The tail boom of an unmanned aircraft ends in an open cone about 34 mm across with a 0.9 mm wall, and it needs a removable end that covers the tail controls and keeps grass out. From the cone's rear edge on the boom's axis, two 8 mm control stubs cross into the boom 9 mm aft, one from each side and 40° above level, turning 20° each way with 8.5 mm levers inside; a 2.2 mm screw comes down through the cone's top 4.5 mm ahead of the edge. Sixty a year are needed, and they must come off straight aft with the stubs in place, and stand scuffs underneath, though a shoe ahead of them takes the landing.

Getting it off past the stubs decides the shape. Each stub has a slot 8.8 mm wide, which leaves 0.4 mm on either side and runs open to the front, so the cap draws straight aft with the controls connected. The slots alone would let grass in: between the cone's edge and each stub they stay open for 9 − 4 = 5 mm, a hole 5 x 8.8 mm that leads to the levers. The cap can't close it and still pass the stub, so the cone's designer is asked for a tongue on the cone's rear edge for each slot, 8 mm wide, 5.5 mm long and flush with its wall, its end hollowed to a radius of 4.4 mm about the stub's axis. The cap keeps grass out only with these tongues. They leave 0.4 mm at their sides and round the stub, and at the hollow's two corners a chink of about 1.4 mm, where a square end 4.5 mm long would leave 1.9 mm. At 5.5 mm they are still short enough for the levers to go in from the side.

A spigot reaches 8 mm into the cone, with 0.2 mm of clearance round it, and centres the cap. One boss at its top takes the self-tapping screw in a 1.7 mm pilot hole. One screw is enough, because the spigot carries any side load.

The outside carries on the cone's line and closes in a shallow crown with an 11 mm rounded edge, 25 mm behind the joint. The wall is 0.9 mm, and the inside is left open for the levers. Only the belly is thicker, with a floor at 3 mm, because that is where it may scrape.

Slots at 40° and a hollow dome suit sintering in PA12, and 60 a year would not repay a mould. It is filled and painted.

The part in build123d (millimetres):

```python
"""Tail cap. x runs to the left, y aft and z up; the centre of the cone's rear edge lies at (0, 1361, 100)."""

import math
from build123d import *

LEFT, RIGHT = 1, -1
SIDES = {"left": LEFT, "right": RIGHT}
BOND = 0.1  # glue line
SHELL = 0.8  # least wall of the sintered pieces
POD = [(0, 14, 64, 70), (9, 27, 50, 83), (35, 46, 31, 105), (80, 65, 14, 131), (150, 85, 4, 152), (240, 97, 3, 158), (340, 92, 11, 152), (450, 77, 31, 149),
       (570, 60, 52, 148), (700, 47, 67, 146), (850, 37, 77, 140), (1050, 26, 82, 130), (1400, 16, 84, 116)]
GAP = 0.2
TAIL_Z = 100
PILOT = 1.7
TAIL_DIHEDRAL = 40
TAIL_END = 1386
DOME_KNUCKLE = 11
TAIL_HINGE = 1370
CONE_TO = 1361
DOME_FROM = 1373
TAIL_SOLE = 3
STUB_D = 8
CUT = Mode.SUBTRACT
X, Y, Z = Vector(1, 0, 0), Vector(0, 1, 0), Vector(0, 0, 1)


def sin(degrees):
    return math.sin(math.radians(degrees))


def cos(degrees):
    return math.cos(math.radians(degrees))


def block(x0, x1, y0, y1, z0, z1):
    return Solid.make_box(abs(x1 - x0), abs(y1 - y0), abs(z1 - z0), Plane((min(x0, x1), min(y0, y1), min(z0, z1))))


def rod(d, start, way, length):
    return Solid.make_cylinder(d / 2, length, Plane(start, z_dir=way))


def smooth(rows):
    """A natural cubic spline through rows: a function of the first column that gives the others."""
    t = [row[0] for row in rows]
    h = [b - a for a, b in zip(t, t[1:])]
    columns = []
    for v in list(zip(*rows))[1:]:
        bow = [0.0] * len(t)
        for k in [*range(1, len(t) - 1)] * 40:
            kink = (v[k + 1] - v[k]) / h[k] - (v[k] - v[k - 1]) / h[k - 1]
            bow[k] = (6 * kink - h[k - 1] * bow[k - 1] - h[k] * bow[k + 1]) / (2 * (h[k - 1] + h[k]))
        columns.append((v, bow))

    def at(s):
        k = min(max(sum(s >= a for a in t) - 1, 0), len(t) - 2)
        a, b = (t[k + 1] - s) / h[k], (s - t[k]) / h[k]
        return [a * v[k] + b * v[k + 1] + ((a**3 - a) * bow[k] + (b**3 - b) * bow[k + 1]) * h[k] ** 2 / 6 for v, bow in columns]
    return at


POD_CURVE = smooth([(math.sqrt(y + 3), *row) for y, *row in POD])


def drawn_in(curve, y, inset):
    """Half width, underside and top of a body at y, inset square to its face."""
    return [v + way * inset * math.hypot(1, (b - a) / 0.2) for v, a, b, way in zip(curve(y), curve(y - 0.1), curve(y + 0.1), (-1, 1, -1))]


def pod_row(y, inset=0.0):
    return drawn_in(lambda at: POD_CURVE(math.sqrt(at + 3)), y, inset)


def tail(side):
    """A tail panel's frame: x out along the panel, y aft; z is up on the left and down on the right."""
    return Pos(0, 0, TAIL_Z) * Rot(0, -90 + side * (90 - TAIL_DIHEDRAL), 0)


def nose_arcs(arcs, tip, inset):
    """Tangent arcs (degrees turned, radius) that start square to the Y axis at tip and fall away from it; drawn in by inset."""
    edges, x, y, heading = [], 0.0, tip, 0
    for turn, radius in arcs:
        x, y = x - radius * sin(heading), y - radius * cos(heading)
        edges.append(Edge.make_three_point_arc(*[(x + (radius - inset) * sin(a), y + (radius - inset) * cos(a)) for a in (heading, heading + turn / 2, heading + turn)]))
        heading += turn
        x, y = x + radius * sin(heading), y + radius * cos(heading)
    return edges


def dome_body(inset=0.0):
    """The boom's round end, about Y through the origin: a crown and a knuckle."""
    back, depth = pod_row(DOME_FROM)[0] - DOME_KNUCKLE, TAIL_END - DOME_FROM
    crown = (back**2 + depth**2 - DOME_KNUCKLE**2) / (2 * (depth - DOME_KNUCKLE))
    turn = math.degrees(math.asin(back / (crown - DOME_KNUCKLE)))
    arcs = nose_arcs([(turn, crown), (90 - turn, DOME_KNUCKLE)], TAIL_END, inset)
    sides = Wire.make_polygon([arcs[-1] @ 1, (pod_row(CONE_TO)[0] - inset, CONE_TO - inset), (0, CONE_TO - inset), arcs[0] @ 0], close=False)
    return Solid.revolve(Face(Wire([*arcs, *sides.edges()])), 360, Axis.Y)


CONE_R = pod_row(CONE_TO)[0]
CONE_BELLY = TAIL_Z - CONE_R
CAP_SPIGOT = 8
CAP_SCREW = Pos(0, CONE_TO - 4.5, TAIL_Z + CONE_R + 0.4)

inner, slot = CONE_R - SHELL - BOND - GAP, STUB_D / 2 + 2 * GAP
with BuildPart() as cap:
    add([Pos(0, 0, TAIL_Z) * dome_body(), rod(2 * inner, (0, CONE_TO, TAIL_Z), -Y, CAP_SPIGOT)])
    add(Pos(0, 0, TAIL_Z) * dome_body(SHELL + BOND) & block(-20, 20, CONE_TO + 1, TAIL_END, CONE_BELLY + TAIL_SOLE, 120), mode=CUT)
    add(rod(2 * (inner - SHELL), (0, CONE_TO + 2, TAIL_Z), -Y, CAP_SPIGOT + 2), mode=CUT)
    add(CAP_SCREW * rod(5.5, (0, 0, inner - CONE_R - 0.7), -Z, 5))
    add(CAP_SCREW * rod(PILOT, (0, 0, 0), -Z, 10), mode=CUT)
    for side in SIDES.values():  # slots for the ruddervators' stubs, and for the cone's tongues ahead of them
        add([tail(side) * rod(2 * slot, (8, TAIL_HINGE, 0), X, 12), tail(side) * block(8, 20, CONE_TO - CAP_SPIGOT, TAIL_HINGE, -slot, slot)], mode=CUT)

result = cap.part
```
